Laboratory flasks are swirled day and night on a level tray, which runs round a 25.4 mm circle without turning, at up to 500 rpm with 34 kg of ware: a sideways pull of 34 × 52.36² × 0.0127 = 1,180 N. It stands on four 25 mm posts with M6 threads, 244 mm to each side of its centre and 110 mm to front and rear, and holds at least 20 spring clamps, each 90 mm across with one 5.5 mm hole in its middle, in a chamber whose walls are 410 mm from the orbit's centre at the sides, 253 mm at the rear and 255 mm in front. One person lifts it out for washing with its clamps on; it meets 4 to 60 °C, water and 70% ethanol, and 300 are needed a year.

The tray's own mass is whirled along with the flasks, so I use 6 mm aluminium. It weighs about 5.6 kg; steel of that thickness would weigh 16 kg and add some 370 N to the pull at 500 rpm. The plate is laser-cut, then drilled, tapped and countersunk.

At 762 × 457 mm it passes the nearest wall, at the rear, by 253 − 228.5 − 12.7 = 11.8 mm.

Twenty-four M5 threads take the clamps, in six columns 122 mm apart and four rows 110 mm apart. The plate's thickness gives each screw 7.5 turns. The wider pitch leaves 32 mm between columns of clamps, which is room for two hand holes of 30 × 76 mm.

Each of the four fixing holes lies midway between four clamps, so a key reaches it with the clamps in place. Their 13.5 mm countersinks sink the M6 heads flush, for wiping.

The part in CadQuery (millimetres):

```python
"""Platform."""

import cadquery as cq

BLOCKS = (2 * 244, 2 * 110, 2, 2)
SUNK = (6.6, 13.5)
PLATFORM = (762, 457)
PLATFORM_T = 6
HAND_HOLE, HAND_HOLES = (30, 76), [(-244, 0), (244, 0)]
CLAMPS = (122, 110, 6, 4)

result = (
    cq.Workplane("XY")
    .box(*PLATFORM, PLATFORM_T, centered=(True, True, False))
    .edges("|Z")
    .fillet(12)
    .faces(">Z")
    .workplane(origin=(0, 0, 0))
    .rarray(*CLAMPS)
    .hole(5)
    .pushPoints(HAND_HOLES)
    .slot2D(HAND_HOLE[1], HAND_HOLE[0], 90)
    .cutThruAll()
    .rarray(*BLOCKS)
    .cskHole(*SUNK, 90)
)
```
